Job: close the gap round an air tube that is plugged into a suction duct and pulled out again by hand at every cleaning. The suction is only 1.3 kPa, so easy fitting matters more than pressure.

Datum: x = 0 is the joint face and the tube enters toward positive x, as far as x = 18, in mm. Its outside is 24 x 11 with corner radius 2.5, tapering by 0.5° from x = 2.

The duct offers a recess from x = 2.2 to 3.5, 1.8 larger than the tube all round. Behind it, up to x = 5.8, there is room 1.35 larger than the tube. A fixed wall ends at x = 2, in front of the recess.

Dirty water and glass cleaner wet it. We need 100,000 a year.

A squeezed ring would make the head stiff to plug in, so this seal is a bending lip. It is pressed in NBR, which stands water and cleaner.

A flange 1.3 mm thick fills the recess, and the wall in front keeps it there without glue. From the flange a lip about 1 mm thick runs 1.7 mm further into the duct. The bore starts 0.6 mm larger than the tube, to catch it, and ends 0.35 mm smaller. With the tube's taper, the tip is bent by about 0.3 mm all round.

The lip points the way the tube travels, so the tube opens it rather than rolling it back. The room behind the recess leaves space for it to move outward.

The model, in CadQuery:

```python
"""Head seal."""

import cadquery as cq

WALL = 2
TUBE_W = 24
TUBE_H = 11
TUBE_R = 2.5


def outline(grow, x=0.0):
    """The tube's rounded outline, grown outward and raised by x."""
    sketch = cq.Sketch().rect(TUBE_W + 2 * grow, TUBE_H + 2 * grow).vertices().fillet(TUBE_R + grow)
    return sketch.reset().moved(cq.Location(cq.Vector(0, 0, x)))


def section(x):
    """A workplane across the tube, centred on it."""
    return cq.Workplane("YZ", origin=(x, 0, TUBE_H / 2))


flange = section(WALL + 0.2).placeSketch(outline(1.8)).extrude(1.3)
lip = section(WALL + 1.5).placeSketch(outline(1.2), outline(0.65, 1.7)).loft(ruled=True)
opening = section(WALL + 0.2).placeSketch(outline(0.6), outline(-0.35, 3)).loft(ruled=True)

result = flange.union(lip).cut(opening)
```
